- Carries the fixed blade of a strap-thinning machine, bridging two uprights.
- Datum: plane of the uprights' tops, midway between them; y toward the user's grip, z up.
- Uprights: 6 × 28 mm tops centred at x ±51.7, y 0, each with an M4 thread.
- Blade: 18 × 100 × 0.5 mm, slanted ends; back at y 4, from x −37 to 53; edge at y 22, from x −47 to 43; underside at z 3.7. It must stand proud for a clamp plate above, drawn down by M8 screws at x ±30, y −0.5, 3 N m each.
- Roller: 14 mm, axis at y 21.8, z −3.4 at the thinnest setting; the strap leaves toward −y, under the bed.
- Handle arms, x ±56 to ±60: level lands at z −0.1 from y 0 to 11, then rising at 24°. Adjustable M4 stops press on them, up to 1,000 N each.
- M6 spring posts at x ±42.5, y −8.5, pulled by 81 N.
- Strap pull 150 N toward −y. Damp leather. 3,000 a year.

Blade height and clamping fix the section. In 4 mm 304 plate, a seat 0.3 mm deep puts the blade's underside at 3.7 mm and leaves 0.2 mm of it proud. The seat's front wall takes the pull, at 150 / (90 × 0.3) = 6 MPa.

The plate is 129 × 30 mm, long enough to carry the stop threads over the arms at x ±58. It is laser cut, then drilled and tapped. 4 mm gives the M4 stops 5.7 turns of thread. The M8 clamp screws get only 3.2, enough for 3 N m but no more.

A 30° relief, 3 mm high, is milled under the rear edge. Without it the rising arms would strike the plate, and the strap would have 1.0 mm between roller and bed corner at the thinnest setting, not 2.7 mm.

The bed screws are sunk 0.5 mm, below the seat floor, because the blade lies partly over one of them.

The model, in CadQuery:

```python
"""Bed. Origin: middle of the front edge, on the top face; the brief's datum lies at y 15.5, z -4."""

from math import radians, tan
import cadquery as cq

M4 = 4
M8 = 8
M4_CLEAR = 4.5
M4_SINK = 9
UPRIGHT_X, UPRIGHT_Y = 51.7, -25  # this y and FRONT count from the middle of the machine; only their difference is used
FRONT = -40.5
BED_L, BED_W, BED_T, BED_R = 129, 30, 4, 3
SLOPE = 30
RELIEF_H = 3  # slope under the bed's rear edge that clears strap and arms
BED_SCREW_DROP = 0.5  # the heads lie below the blade's seat
POST_X, POST_Y, POST_HOLE_D = 42.5, 7, 6.4
STOP_X = 58
STOP_Y = 22
CLAMP_X = 30
CLAMP_Y = 15
BLADE_W = 18
SEAT_X, SEAT_Y, SEAT_L, SEAT_R, SEAT_DEPTH = 6, 19.5, 98.5, 2, 0.3
SIDES = (1, -1)
BED_SCREW_Y = UPRIGHT_Y - FRONT


def pair(x, y):
    """A place on the right and one on the left."""
    return [(s * x, y) for s in SIDES]


relief = (
    cq.Workplane("YZ", origin=(0, BED_W, -BED_T))
    .polyline([(-RELIEF_H / tan(radians(SLOPE)), 0), (0, 0), (0, RELIEF_H)])
    .close()
    .extrude(BED_L, both=True)
)
seat = (
    cq.Workplane("XY", origin=(SEAT_X, SEAT_Y, -SEAT_DEPTH))
    .box(SEAT_L, BLADE_W, SEAT_DEPTH, centered=(True, False, False))
    .edges("|Z")
    .fillet(SEAT_R)
)

bed = (
    cq.Workplane("XY")
    .moveTo(0, BED_W / 2)
    .rect(BED_L, BED_W)
    .extrude(-BED_T)
    .edges("|Z and <Y")
    .fillet(BED_R)
    .cut(relief)
)
for x, y, d in ((POST_X, POST_Y, POST_HOLE_D), (STOP_X, STOP_Y, M4), (CLAMP_X, CLAMP_Y, M8)):
    bed = bed.pushPoints(pair(x, y)).hole(d)
bed = (
    bed.pushPoints(pair(UPRIGHT_X, BED_SCREW_Y))
    .cskHole(M4_CLEAR, M4_SINK + 2 * BED_SCREW_DROP, 90)
    .cut(seat)
)

result = bed
```
